- Connects the tiller arm of a walk-behind lifter to its steering column.
- Datum: column axis; z = 0 at the height of the arm's centre line; mm.
- Column: tube Ø38.1 with a 4 wall, ending at z = 32 under an end cap.
- Arm: rectangular tube, 50.8 wide and 38.1 high, leaving horizontally to the rear.
- Cable: Ø6.5, rising inside the column and crossing into the arm through a Ø20 hole in the column at z = −5.
- Below: a fixed bush, its top at z = −32.8.
- Beside: two fixed posts up to z = −4.3, their nearest surfaces 49.8 from the axis. The boss turns past them.
- Load: 200 N at 0.57 m, to either side or up and down.
- It must come off for service. Outdoors; 60 a year.

The arm wants a flat face to be welded to and the column wants a round hole, so the boss is a piece of 63.5 mm square S235 bar, sawn 64 mm long and bored 38.5 mm. The face leaves about 6 mm beside the arm for the weld. The block's corners sweep a radius of 44.9 mm and pass the posts with 4.9 mm to spare.

A cross bolt holds the boss on the column and lets it come off. Steering puts 200 × 0.57 = 114 N·m on it, or 114 / 0.0381 = 3 kN of shear at each side of the tube, which an M10 bolt takes easily. The wall round the bore is 12.5 mm at its thinnest.

The bolt and the cable both cross the column's middle. The 10.2 mm bolt hole is therefore 10 mm above centre, and the 20 mm cable hole 5 mm below it, so the cable passes under the bolt.

CAD program (OpenSCAD, mm):

```openscad
// Tiller boss.

$fn = 96;

CABLE_HOLE = 20;
TILLER_Z = 1132;
COLUMN_BOLTS = [512, 1142];
TILLER_BOSS = 63.5;
eps = 0.1;

difference() {
    cube([TILLER_BOSS, TILLER_BOSS, 64], center = true);

    cylinder(d = 38.5, h = 64 + 2 * eps, center = true);

    translate([0, 0, COLUMN_BOLTS[1] - TILLER_Z])
        rotate([90, 0, 0])
            cylinder(d = 10.2, h = 80, center = true);

    // tiller cable
    translate([0, 0, -5])
        rotate([0, 90, 0])
            cylinder(d = CABLE_HOLE, h = 40);
}
```
